An air cylinder beside a guard door's window raises and lowers a polycarbonate shutter by 200 mm. This part links the piston rod to the shutter, round the back of the guide between them. Measure from the rod's upright axis: across toward the shutter, and forward toward the window.

- Rod: M6 thread, 16 mm long at its upper end.
- Guide: from 19 to 49 mm across; its rear face is 7 mm forward. The part travels along it without touching.
- Shutter: its back is 11.8 mm forward. Two M4 screws come through it at 60 and 84 mm across, level with the middle of the rod's thread, and stand out 8.5 mm.
- With the shutter down, the cylinder's nose ends 13 mm below that level.
- Force: 12 mm bore at 6 bar, 113 x 0.6 = 68 N upward, less downward.
- 40 a year.

The arm must pass behind the guide and then come forward to the shutter, so it is a bar with a raised foot. I mill it from 6061-T6 and tumble it.

Past the guide it is 12 mm thick, centred on the rod, which leaves 1 mm to the guide's rear face. The foot begins at 52 mm, 3 mm beyond the guide, and rises to the shutter's back at 11.8 mm. A 3.5 mm radius eases the inner corner.

The height is 16 mm, so the rod's whole M6 thread is used, and 5 mm remains above the cylinder's nose at the bottom of the stroke. At the foot the bending is 68 x 52 = 3.5 N m, or 3536 / (12 x 16² / 6) = 7 MPa.

The offset force also tries to turn the foot on the shutter. The two M4 screws, 24 mm apart, resist with 68 x 72 / 24 = 204 N each. They also share the 68 N itself, 34 N each, so the screw nearer the rod carries 204 + 34 = 238 N. Their threads run right through the foot.

The part in build123d (millimetres):

```python
"""Shutter arm. The origin is on the rod's axis, at the middle of its thread; x runs across to the shutter, y up, z forward to the window.
PANE_BACK, SHUTTER_ROD_AT and SHUTTER_ARM_SCREWS are measured from the middle of the door's front face."""

from build123d import *

PANE_T = 5
PANE_SPACER = 10
DOOR_T = 5
PANE_BACK = -DOOR_T - PANE_SPACER - PANE_T
SHUTTER_T = 10
SHUTTER_ROD_AT = (-200, 0, -42)
SHUTTER_ARM_SCREWS = (-140, -116)
ADD, CUT = Mode.ADD, Mode.SUBTRACT
X, Y, Z = Vector(1, 0, 0), Vector(0, 1, 0), Vector(0, 0, 1)
ORIGIN = [(0, 0, 0)]


def aim(at, way, across=None):
    """A place whose z points along way."""
    return Plane(origin=at, z_dir=way, x_dir=across or (Y if abs(Vector(way).X) > 0.9 else X - Vector(way) * Vector(way).X)).location


def boss(d, length, places=ORIGIN, way=Z, mode=ADD):
    with Locations(*[aim(p, way) for p in places]):
        Cylinder(d / 2, length, align=(Align.CENTER, Align.CENTER, Align.MIN), mode=mode)


def drill(d, depth, places=ORIGIN, way=Z):
    boss(d, depth, places, way, CUT)


def outline(corners):
    """A sketch through corners (u, v) or (u, v, radius)."""
    points = [c[:2] for c in corners]
    turn = sum(a[0] * b[1] - b[0] * a[1] for a, b in zip(points, points[1:] + points[:1]))
    with BuildSketch(mode=Mode.PRIVATE) as shape:
        Polygon(*(points if turn > 0 else points[::-1]), align=None)
        for u, v, radius in (c for c in corners if len(c) > 2):
            fillet(shape.vertices().sort_by_distance((u, v, 0))[0], radius)
    return shape.sketch


def prism(sketch, start, end, plane=Plane.XY, mode=ADD):
    extrude(plane.offset(start) * sketch, amount=end - start, dir=plane.z_dir, mode=mode)


x, _, z = SHUTTER_ROD_AT
foot = PANE_BACK - 0.2 - SHUTTER_T - z
with BuildPart() as arm:
    prism(outline([(-8, -6), (92, -6), (92, foot), (52, foot), (52, 6, 3.5), (-8, 6)]), -8, 8, Plane.XZ)
    drill(6, 16, [(0, -8, 0)], Y)  # M6
    drill(4, foot + 6, [(u - x, 0, foot) for u in SHUTTER_ARM_SCREWS], -Z)  # M4

result = arm.part
```
